A 20 mm holding magnet on a robot's nose makes 3 W and sits on a plastic bracket that softens near 70 °C, so its heat must be led to an aluminium rail above, in halls up to 30 °C. Take the magnet's axis at the bracket's front face as datum: the magnet is held there by one M4 screw, and the rail's underside lies 45 mm up, clamped by M3 bolts 6.5 mm behind the face at ±18 mm. The deck below it has two slots on those bolts, 12.6 mm wide: cut through to 1.5 mm back, then only its top 1.5 mm to 11.3 mm back; between them its edge juts forward from 40 mm up. Beyond 24.3 mm to either side the bracket itself juts 3 mm ahead of the face, from 28.5 mm up. On the left a shelf, from 5 to 9.5 mm up, starts 7.5 mm out, with its lower corner cut back at 45° to 10.5 mm; the switch on it stands 2 mm ahead of the face. A wall can press the magnet back with 350 N. Five a year.

Aluminium conducts several hundred times as well as the plastic behind it, so a thin sheet is enough to give the heat a way out. I take 5052, 1.5 mm thick, which leaves 0.5 mm to the switch. It lies flat between magnet and bracket, so a knock only squeezes it.

The lower end is a 20 mm disc that covers the magnet's back. On the left the plate is cut in to 6.5 mm from the axis to pass the shelf. Above the shelf it widens to 48 mm, since width carries heat.

At the top it forks 4 mm below the deck's edge into two ears, 12 mm wide, which rise through the slots and bend back under the rail. Both bends lie on one line and are made in one stroke, with a 1.5 mm inside radius. The rail's bolts clamp the ears. I estimate 66 °C at the magnet in a 30 °C hall; that is close and needs a test.

The model, in CadQuery:

```python
"""Magnet plate. Leads the magnet's heat past the printed bracket into the front rail, under which its two ears are clamped.

x points ahead, y to the left and z up; the brief's datum lies at (110, 0, 17).
"""

import math
import cadquery as cq

M3_CLEAR = 3.4
M4_CLEAR = 4.5
DECK_T = 5
LOWER_Z = 57
LOWER_TOP = LOWER_Z + DECK_T
NOSE_FACE = 111.5
NOSE_BOLT_X = 103.5
NOSE_BOLT_Y = 18
NOSE_SCREWS = [(NOSE_BOLT_X, -NOSE_BOLT_Y), (NOSE_BOLT_X, NOSE_BOLT_Y)]
STRAP_T = 1.5
STRAP_R = 1.5
EAR_W = 12
EAR_END = 99
FORK_Z = 53
STRAP_KNEE = 28
STRAP_WAIST = 6.5
MAGNET_D = 20
MAGNET_Z = 17


def polar(radius, degrees, centre=(0, 0)):
    return (centre[0] + radius * math.cos(math.radians(degrees)), centre[1] + radius * math.sin(math.radians(degrees)))


def tangent_point(point, centre, radius, side):
    """Where a line from the point touches the circle."""
    dx, dy = point[0] - centre[0], point[1] - centre[1]
    return polar(radius, math.degrees(math.atan2(dy, dx) + side * math.acos(radius / math.hypot(dx, dy))), centre)


NOSE_SEAT, STRAP_Y = NOSE_FACE - STRAP_T, NOSE_BOLT_Y + EAR_W / 2
STRAP_BEND_Z, STRAP_BEND_X = LOWER_TOP - STRAP_T - STRAP_R, NOSE_SEAT - STRAP_R


def strap():
    """The upright part of the magnet plate, up to where its ears begin to bend."""
    inner, knee = STRAP_Y - EAR_W, (-STRAP_Y, STRAP_KNEE)
    magnet_r = MAGNET_D / 2
    waist_z = MAGNET_Z + math.sqrt(magnet_r**2 - STRAP_WAIST**2)
    return (
        cq.Workplane("YZ", origin=(NOSE_SEAT, 0, 0))
        .moveTo(*knee)
        .lineTo(*tangent_point(knee, (0, MAGNET_Z), magnet_r, 1))
        .threePointArc((0, MAGNET_Z - magnet_r), (STRAP_WAIST, waist_z))
        .lineTo(STRAP_WAIST, STRAP_KNEE)
        .lineTo(STRAP_Y, STRAP_KNEE)
        .lineTo(STRAP_Y, STRAP_BEND_Z)
        .lineTo(inner, STRAP_BEND_Z)
        .lineTo(inner, FORK_Z)
        .lineTo(-inner, FORK_Z)
        .lineTo(-inner, STRAP_BEND_Z)
        .lineTo(-STRAP_Y, STRAP_BEND_Z)
        .close()
        .moveTo(0, MAGNET_Z)
        .circle(M4_CLEAR / 2)
        .extrude(STRAP_T)
    )


def ear(y):
    """An ear with its bend, centred on y."""
    bend = (STRAP_BEND_X, STRAP_BEND_Z)
    return (
        cq.Workplane("XZ", origin=(0, y, 0))
        .moveTo(EAR_END, LOWER_TOP - STRAP_T)
        .lineTo(STRAP_BEND_X, LOWER_TOP - STRAP_T)
        .threePointArc(polar(STRAP_R, 45, bend), (NOSE_SEAT, STRAP_BEND_Z))
        .lineTo(NOSE_FACE, STRAP_BEND_Z)
        .threePointArc(polar(STRAP_R + STRAP_T, 45, bend), (STRAP_BEND_X, LOWER_TOP))
        .lineTo(EAR_END, LOWER_TOP)
        .close()
        .extrude(EAR_W / 2, both=True)
    )


plate = strap()
for _, y in NOSE_SCREWS:
    plate = plate.union(ear(y))

screw_holes = (
    cq.Workplane("XY", origin=(0, 0, LOWER_TOP - STRAP_T))
    .pushPoints(NOSE_SCREWS)
    .circle(M3_CLEAR / 2)
    .extrude(STRAP_T)
)
plate = plate.cut(screw_holes)

result = plate
```
